- Covers a motor and encoder beside a slider's body. Lengths count from the cover's mouth, heights from its axis.
- Mount: a block 31.7 mm square reaches 4 mm into the mouth. Above and below it has a groove, 13.1 mm from the axis at the mouth, whose 45° flank climbs to the block's surface 2.8 mm in.
- Motor: 28 square, from 4 to 55 mm, its axis 0.2 mm nearer the body, give or take 0.3.
- Encoder board and socket: to 64.5 mm.
- Motor shaft: ends at 62.5 mm in a screwdriver slot, to be turned with the cover on.
- Ten cores, up to 1 mm thick, run along the motor's side away from the body.
- Room: body 20.2 mm beside the axis; loads pass 18.3 mm above it.
- Comes off by hand, without tools. Air inside about 70 °C.
- Enclosure: IP30.
- 10,000 a year.

PC-ABS stands the warmth and is tough enough for snap latches, so the cover is one moulding without screws. It is 35 mm square and 66.5 mm long, with 1.5 mm walls and 0.55° of draft.

Two slits 9.5 mm long free a latch in the top, and two more free one in the bottom. Ribs under each latch end in barbs 1 mm high. These ride up on a ramp, drop into the block's groove and bear on its sloping flank, which takes up play and releases under a firm pull. One slide of the mould, passing through a window in the lower latch, forms the backs of all four barbs. Draft on its face toward the mouth would put the backs of the lower two 0.3 mm nearer the mouth: they would miss the flank by 0.25 mm, and only the upper latch would take up play. So that face has no draft and lies 2.1 mm from the mouth at both latches. It still draws freely, as it touches at most 2.5 mm of plastic along its way out.

The far end would wobble on so short a mount. Ribs inside steady it on the motor's rear, with 0.15 mm above and below and 0.45 mm beside, where the motor's place varies. They also keep the gap for the cores open. A 6 mm hole in the end lets the screwdriver in. Left open, it misses IP30, which must keep out a 2.5 mm rod. A push-in cap of silicone rubber, a piece of its own, therefore closes it. Its head, 9 mm across, lies outside and serves to pull it out; its lip, 7 mm across and 1 mm thick, snaps in behind the wall. The cap reaches 2.5 mm in from the outside, and the shaft turns 4 mm in, so 1.5 mm stays clear.

The part in CadQuery (millimetres):

```python
"""Motor cover.

The origin is the middle of its mouth. x runs along the slider's travel, with the closed end toward -x; the body lies toward -y, and z is up.
"""

import math
import cadquery as cq

MOTOR_Y = 40
BODY_W = 40
SET_BACK = 0.2  # the mount's casting lies so far inside the body's far side
HOUSING_W = BODY_W - 2 * SET_BACK
CASE_W = 77.5
CASE_Y = CASE_W / 2 - HOUSING_W / 2
CASE_STEP = 2.5  # the cover's mouth; this and PAD_X, the block's end, count along x from a plane 2.5 mm inside it
PAD_X = -1.5
MOTOR_W = 28
MOTOR_L = 51
COVER_L, COVER_W, COVER_R, COVER_WALL, COVER_DRAFT, COVER_HOLE = 66.5, 35, 2.4, 1.5, 0.55, 6
SLIT_W, SLIT_L, SLIT_PITCH = 1, 9.5, 14.6
COVER_LINES, LINE_W, LINE_DEPTH = (-5.8, 5.8), 1.5, 0.4
COVER_Y = CASE_Y + CASE_W / 2 - COVER_W / 2
RIB_W, RIB_H, RIB_PITCH = 1, 1, 5  # two along each latch
BARB_L, NOTCH_L, NOTCH_W = 2.1, 2.4, 7.4  # a notch behind the barbs takes the lip of the block's groove
STEADY_X, STEADY_W, STEADY_PITCH = (40, 47), 0.8, 18  # ribs that steady the cover on the motor's rear cap, and their ramps
STEADY_GAP = (0.45, 0.15)  # beside the motor, which slides to tension the belt, and over and under it

slope = math.tan(math.radians(COVER_DRAFT))
half, lean = COVER_W / 2, COVER_L * slope
inner = half - COVER_WALL


def drafted_block(width, radius, length, end_radius):
    """A square block with rounded corners, from the mouth toward -x, narrowing by the draft."""
    return (
        cq.Workplane("ZY")
        .placeSketch(cq.Sketch().rect(width, width).vertices().fillet(radius))
        .extrude(length, taper=COVER_DRAFT)
        .faces("<X")
        .edges()
        .fillet(end_radius)
    )


def latch_notch(reach=1):
    """One slide of the mould: it passes through a window in the lower latch and notches the ribs of the upper one."""
    depth = inner + COVER_W / 2 + reach
    grow = depth * slope
    # no draft on the barbs' backs, so that all four bear on the groove's flank
    return (
        cq.Workplane("XY", origin=(0, 0, inner + 0.1))
        .center(-BARB_L - NOTCH_L / 2, 0)
        .rect(NOTCH_L, NOTCH_W)
        .workplane(offset=-depth)
        .center(-grow / 2, 0)
        .rect(NOTCH_L + grow, NOTCH_W + 2 * grow)
        .loft(ruled=True)
    )


def steady_rib(reach):
    """A rib under the cover's top, from its ramp to the closed end; at the motor's rear face it lies at z = reach."""
    (start, full), end = STEADY_X, COVER_L - COVER_WALL + 0.1
    rear = CASE_STEP - PAD_X + MOTOR_L
    wall = COVER_W / 2 - COVER_WALL - start * slope + 0.1
    top = wall + 0.2
    sections = []
    for x, z in ((start, wall), (full, reach + (rear - full) * slope), (end, reach + (rear - end) * slope)):
        width = STEADY_W + 2 * (x - start) * slope
        section = cq.Workplane("YZ", origin=(-x, 0, 0)).center(0, (z + top) / 2).rect(width, top - z)
        sections.append(section.val())
    return cq.Workplane(obj=cq.Solid.makeLoft(sections, True))


cover = drafted_block(COVER_W, COVER_R, COVER_L, 1.4)
cover = cover.cut(drafted_block(2 * inner, 1.3, COVER_L - COVER_WALL, 0.5))

for side in (-1, 1):
    for z in COVER_LINES:  # lines along the flanks
        mouth, closed = [
            [(side * (y + d), z + b * (w + d)) for d, b in ((0.1, -1), (0.1, 1), (-LINE_DEPTH, 1), (-LINE_DEPTH, -1))]
            for y, w in ((half, LINE_W / 2), (half - lean, LINE_W / 2 + 0.25))
        ]
        line = (
            cq.Workplane("YZ")
            .polyline(mouth)
            .close()
            .workplane(offset=-COVER_L)
            .polyline(closed)
            .close()
            .loft(ruled=True)
        )
        cover = cover.cut(line)

    for y in (-SLIT_PITCH / 2, SLIT_PITCH / 2):  # slits that free a latch
        slit = (
            cq.Workplane("ZY")
            .center(side * (inner + half) / 2, y)
            .rect(COVER_WALL + 2, SLIT_W + 0.2)
            .extrude(SLIT_L, taper=COVER_DRAFT)
        )
        cover = cover.cut(slit)

    rib_l = COVER_L - COVER_WALL - 0.1
    grow = 2 * rib_l * slope
    for y in (-RIB_PITCH / 2, RIB_PITCH / 2):  # ribs, which end in the barbs
        rib = (
            cq.Workplane("ZY")
            .center(side * (inner + (0.1 - RIB_H) / 2), y)
            .rect(RIB_H + 0.1, RIB_W)
            .workplane(offset=rib_l)
            .rect(RIB_H + 0.1 + grow, RIB_W + grow)
            .loft(ruled=True)
        )
        cover = cover.union(rib)

    ramp = (  # the barbs' ramp
        cq.Workplane("XZ")
        .polyline([(x, side * (inner + z)) for x, z in ((0, 0.1), (0, -2 * RIB_H), (0.4 - BARB_L, -2 * RIB_H), (0.4 - BARB_L, -RIB_H))])
        .close()
        .extrude(NOTCH_W / 2, both=True)
    )
    cover = cover.cut(ramp)

cover = cover.cut(latch_notch())

beside, over = STEADY_GAP
for turn, gap in ((0, over), (180, over), (90, beside + COVER_Y - MOTOR_Y), (270, beside + MOTOR_Y - COVER_Y)):
    rib = steady_rib(MOTOR_W / 2 + gap)
    for side in (-1, 1):
        cover = cover.union(rib.translate((0, side * STEADY_PITCH / 2, 0)).rotate((0, 0, 0), (1, 0, 0), turn))

# a screwdriver turns the motor through here; a push-in cap closes it
hole = (
    cq.Workplane("ZY", origin=(COVER_WALL - COVER_L, 0, 0))
    .circle((COVER_HOLE + 0.1) / 2)
    .extrude(COVER_WALL, taper=2)
)
result = cover.cut(hole)
```
